Please design the sleeve that joins a 7 mm spring-steel rod to the clamp at the hip of a wearable frame. Measure from the clamp's mouth, positive into it.

The clamp is a slit bore, 12 H7 and 31.5 mm deep. The wearer's fitter loosens it to turn the rod, then tightens it again. The rod comes in from outside and ends at +30. A 3 mm coiled pin crosses rod and sleeve at +26. The rod bends most where it enters, and must not fret on metal there: a plastic bush, 7 × 9 × 10, with its outer end at -6.1, takes that place.

In each lift the rod brings up to 23 Nm of bending at its entry, and 7 Nm of twist through the pin. The sleeve must not slip deeper into the clamp. It works in sweat and is never painted. Two go in each frame, 500 a year.

Everything here is round about one axis, so it is a turned part. Stainless 303 machines well and needs no coating in the clamp, where a coating would spoil the fit.

The body is 11.98 mm, a close slide in the 12 H7 bore, and ends level with the rod. Outside the mouth a 14 mm collar, 6 mm long, stops it going deeper and thickens the wall round the outer part of the bush to 2.5 mm, where the rod's bending comes in.

The bore has three steps. The bush's 9 mm seat is 10 mm deep, with a small lead for pressing it in. Then comes a 7.5 mm relief, so the bending rod touches no steel. The last 10 mm are reamed to 7.05 mm and hold the rod's end.

The 3 mm pin hole goes through both walls there. Each wall is 2.5 mm thick; 7 Nm across their mean diameter of 9.5 mm is 740 N, or about 100 MPa under the pin, which 303 bears.

The part in CadQuery (millimetres):

```python
"""Rod sleeve, along x. The clamp's mouth is at x = -22, and +x leads into the clamp."""

import cadquery as cq

ROD_PIN_D = 3
ROD_D = 7
SOCKET_D = 12
SOCKET_TOP = -22
SOCKET_END = 8
SOCKET_PLAY, COLLAR_D, COLLAR_L = 0.02, 14, 6  # the rod's sleeve is clamped in a 12 H7 bore
LINER_D = 9
LINER_L = 10
LINER_LEAD = 0.3
RELIEF_D = 7.5
SEAT_L = 10
ROLL_PIN_X = 4
SLEEVE_TOP, SLEEVE_BORE = SOCKET_TOP - COLLAR_L - 0.1, ROD_D + 0.05


def sleeve_profile():
    r, shoulder = (SOCKET_D - SOCKET_PLAY) / 2, SLEEVE_TOP + COLLAR_L
    return [(SOCKET_END, r - 0.5), (SOCKET_END - 0.5, r), (shoulder, r), (shoulder, COLLAR_D / 2), (SLEEVE_TOP + 1, COLLAR_D / 2), (SLEEVE_TOP, COLLAR_D / 2 - 1)]


shoulder, seat = SLEEVE_TOP + LINER_L, SOCKET_END - SEAT_L
sleeve = (
    cq.Workplane("XY")
    .polyline([(SOCKET_END, SLEEVE_BORE / 2), *sleeve_profile(), (SLEEVE_TOP, LINER_D / 2 + LINER_LEAD), (SLEEVE_TOP + LINER_LEAD, LINER_D / 2),
               (shoulder, LINER_D / 2), (shoulder, RELIEF_D / 2), (seat, RELIEF_D / 2), (seat + 0.1, SLEEVE_BORE / 2)])
    .close()
    .revolve(360, (0, 0, 0), (1, 0, 0))
)
roll_pin = cq.Workplane("XY").center(ROLL_PIN_X, 0).circle(ROD_PIN_D / 2).extrude(COLLAR_D / 2, both=True)

result = sleeve.cut(roll_pin)
```
